Valves and electronics of an underwater machine sit in a welded stainless 304 box. This part closes it and comes off for service.

- Opening: 288 x 616 mm.
- Rim round it: 356 x 684 mm outside with 10 mm corners, faced flat.
- The rim holds a 4 mm O-ring cord in its own groove, on a 306 x 634 mm path.
- Threads in the rim: twenty M6, on a 336 x 664 mm rectangle. Eight are evenly spaced along each long side, corners included, and two more divide each short side into thirds.
- Outside pressure: 1 bar, at 10 m depth.
- Inside pressure: up to 0.3 bar, when a relief valve opens.
- Free height above the rim: 99 mm, falling to 77 mm at its short sides, where the machine's cover slopes down.
- Fresh, dirty water; opened by hand tools.
- Quantity: 20 a year.

Water pressure decides the thickness. Treated as a plate resting on the edges of the 288 x 616 opening, 8 mm of steel sees 0.62 x 0.098 x 288² / 8² = 79 MPa and sinks about 0.8 mm in the middle. That is well inside what 304 stands, and the pressure pushes the lid onto its seal.

From inside, 0.3 bar over the seal's area is 5.8 kN, or 290 N a screw, which M6 carries easily.

The groove is in the rim, so the lid can be a plain flat sheet: laser-cut to the rim's outline, with twenty 6.6 mm holes and two of 5 mm that are tapped M6, then passivated. It needs no milling. I choose 304 to match the box, so there is no second metal beside the seal to corrode, and no paint for the cord to stick to.

The two threads are for taking it off. Without them the lid would give hand tools no hold: it lies flush with the rim all round, and a box closed at 20 °C and opened at 5 °C sucks it down with 0.05 bar, or about 1 kN. They sit in the middle of each short side on the 664 mm line, where the rim below is plain. Once all twenty screws are out, two of them go in here and jack the lid off the rim outside the seal, with about 500 N each.

CAD program (FreeCAD, mm):

```python
"""Box lid."""

import FreeCAD as App
import Part
from FreeCAD import Vector

SIDES = (-1, 1)  # either side of the lid's middle
BOX_X = (-450, -150)
BOX_HALF = 308
BOX_T = 6
RIM_W = 34
LID_T = 8
LID_PITCH = (7, 3)
LID_SCREW_OUT = 24
CLEAR = {4: 4.5, 5: 5.5, 6: 6.6, 8: 9, 10: 11, 12: 13.5}


def holes(d, spots):
    """Round holes through the lid."""
    return [Part.makeCylinder(d / 2, LID_T + 2, Vector(x, y, -1)) for x, y in spots]


BOX_L = BOX_X[1] - BOX_X[0]
RIM_IN = (BOX_L - 2 * BOX_T, 2 * BOX_HALF)
RIM_OUT = tuple(v + 2 * RIM_W for v in RIM_IN)
LID_X, LID_Y = (v / 2 + LID_SCREW_OUT for v in RIM_IN)
LID_SPOTS = [(s * LID_X, LID_Y * (2 * k / LID_PITCH[0] - 1)) for s in SIDES for k in range(LID_PITCH[0] + 1)] + [(LID_X * (2 * k / LID_PITCH[1] - 1), s * LID_Y) for s in SIDES for k in range(1, LID_PITCH[1])]

lid = Part.makeBox(RIM_OUT[0], RIM_OUT[1], LID_T, Vector(-RIM_OUT[0] / 2, -RIM_OUT[1] / 2, 0))
lid = lid.makeFillet(10, [e for e in lid.Edges if abs(e.Length - LID_T) < 1e-6])
lid = lid.cut(
    holes(CLEAR[6], LID_SPOTS)
    + holes(5, [(0, s * LID_Y) for s in SIDES])  # tapped M6: two of the lid's screws jack it off the rim
)

result = lid
Part.show(result)
```
